Two of these walls, meeting on the centre line at tail and neck, form the rim of a concert ukulele's body, so 40,000 are needed a year. Measured from the tail's outer face, the neck's heel, 46.4 mm wide, butts against the rim at 275.9 mm, with two 6 mm dowels through the centre line 10 mm above and below mid-height; flat-faced blocks sit inside, 45 mm wide at the neck and 28.5 at the tail, and the front and back plates are glued on 62 mm apart. The body must hold a 106 mm wide bridge about 100 mm from the tail, rest on a thigh at a waist, and go into a case 230 mm wide, while the strings press the neck against the rim with 150 N.

I cut a flat strip of 2 mm acacia-faced plywood, 62 mm wide, and bend it hot over a form. Plywood keeps its bend and resists splitting along the rim.

The outline is made only of tangent arcs and straights, so the form is easy to cut and the strip has no kinks. The tightest outside radius is 49 mm, in the upper bout, where the surface strains by about 1/48, or 2%. The rim is 208 mm wide at the lower bout, 131 at the waist and 157 at the upper bout, which leaves 22 mm for the case.

Both ends are flat where something is glued on: 30 mm across the pair at the tail, for the 28.5 block, and 46.6 at the neck, for the 46.4 heel.

The wall is symmetrical about its mid-height, so the same piece turned over is the other side. As the seam lies on the centre line, each wall carries half of both dowel holes. They are drilled through the closed body, into the block behind.

The model, in CadQuery:

```python
"""Side. The right side; turned over, it is the left one."""

import math
import cadquery as cq

RIM = [(160, 18, 0), (57, 66, 0), (105, 42, 15), (50, -54, 26), (49, 85, 0), (65, 23, 0)]  # tail to neck: radius, turn, straight after it
TAIL_FLAT = 15  # half the flat at the tail
BODY_D = 66
PLY = 2  # sides, top and a flat back
RIM_H = BODY_D - 2 * PLY
DOWEL_D = 6
DOWEL_PITCH = 20


def rim_line(inset=0):
    """The right half of the body's outline from the tail to the neck's flat, inset from the outside."""
    x, y, way = TAIL_FLAT, inset, 0
    rim = cq.Workplane("XY", origin=(0, 0, -RIM_H / 2)).moveTo(0, inset).lineTo(x, y)
    for radius, turn, straight in RIM:
        r = math.copysign(radius, turn) - inset  # negative when turning right
        cx, cy = x - r * math.sin(way), y + r * math.cos(way)
        mid = way + math.radians(turn) / 2
        way += math.radians(turn)
        x, y = cx + r * math.sin(way), cy - r * math.cos(way)
        rim = rim.threePointArc((cx + r * math.sin(mid), cy - r * math.cos(mid)), (x, y))
        if straight:
            x, y = x + straight * math.cos(way), y + straight * math.sin(way)
            rim = rim.lineTo(x, y)
    return rim


BODY_L = rim_line().val().endPoint().y
DOWEL_Z = (-DOWEL_PITCH / 2, DOWEL_PITCH / 2)  # from the middle of the body's depth


def half_body(inset=0):
    return rim_line(inset).lineTo(0, BODY_L - inset).close().extrude(RIM_H)


dowel_holes = (
    cq.Workplane("XZ", origin=(0, BODY_L, 0))
    .pushPoints([(0, z) for z in DOWEL_Z])
    .circle(DOWEL_D / 2)
    .extrude(2 * PLY)
)

result = half_body().cut(half_body(PLY)).cut(dowel_holes)
```
